Background: in a push-in fitting for 4 mm tube, this ring closes the body, backs the thin claw ring that grips the tube, and guides the collar that releases it. Heights run outward from the claw ring's top.

- Body: brass, ø8 outside; bare bore of ø7.1, +0.002/-0.007, ending at 4.35 mm.
- Claw ring: rim from ø6 to ø7. It must be backed flat and held down.
- Collar: ø5.8 neck; ø6.35 catch whose back rests at 2.17 mm. It slides 0.5 mm inward, and its flange, at 5.2 mm when out, must then stop.
- A 30 N pull on the tube reaches this ring through the claws. It is never taken out.
- No wider than the body.
- 20,000 a year.

A press fit alone holds the ring, so its size matters most. It is ø7.11, +0.013/0, measured over the nickel. In the given bore that leaves 0.008 to 0.030 mm of interference; the holding force at the loosest fit is to be tested against the 30 N.

It must land on the claw ring and nothing else. The ø7.8 flange therefore starts at 4.4 mm and stays 0.05 mm clear of the body. The flat inner face, from ø5.95 to ø6.91, backs nearly the whole rim.

Inside, a ø5.95 neck guides the collar. Behind it a groove, ø6.5 and 1.85 mm long, takes the catch, which hooks over the neck's step by 0.2 mm a side. The outer face, at 4.7 mm, stops the collar's flange after 0.5 mm.

Turning brass holds these sizes, and chamfers lead the ring into the bore and the collar into the ring.

CAD program (build123d, mm):

```python
"""Guide ring. The face that backs the claw ring's whole rim is at z = 0; the release ring's catch slides in the groove."""

from build123d import *

EDGE, SMALL_EDGE = 0.3, 0.1  # edge breaks and lead-ins
FITTING_L = 11.1
RING_BORE = 7.1
CLAW_Z = 6.6
CLAW_T = 0.15
RING_PRESS = 0.01  # before the ring's nickel, in a bare bore
RING_NECK_D, RING_NECK_L, RING_GROOVE_D, RING_GROOVE_L = 5.95, 2.5, 6.5, 1.85
RING_FLANGE_D, RING_FLANGE_T, RING_FLANGE_GAP = 7.8, 0.3, 0.05  # the ring is pressed home on the claw ring, not on its flange
RING_Z, RING_TOP = CLAW_Z + CLAW_T, FITTING_L + RING_FLANGE_GAP + RING_FLANGE_T
RING_L = RING_TOP - RING_Z


def half_section(*points):
    """A closed outline of (radius, z), to revolve."""
    with BuildSketch(Plane.XZ) as sketch:
        Polygon(*points, align=None)
    return sketch.sketch


r, neck, groove, step, edge = (RING_BORE + RING_PRESS) / 2, RING_NECK_D / 2, RING_GROOVE_D / 2, RING_L - RING_NECK_L, SMALL_EDGE
flange, seat, lip = RING_FLANGE_D / 2, RING_L - RING_FLANGE_T, step - RING_GROOVE_L
with BuildPart() as ring:
    revolve(half_section(
        (neck, 0), (r - edge, 0), (r, EDGE), (r, seat), (flange, seat), (flange, RING_L),
        (neck + 2 * edge, RING_L), (neck, RING_L - 2 * edge), (neck, step), (groove, step), (groove, lip), (neck, lip)), Axis.Z)

result = ring.part
```
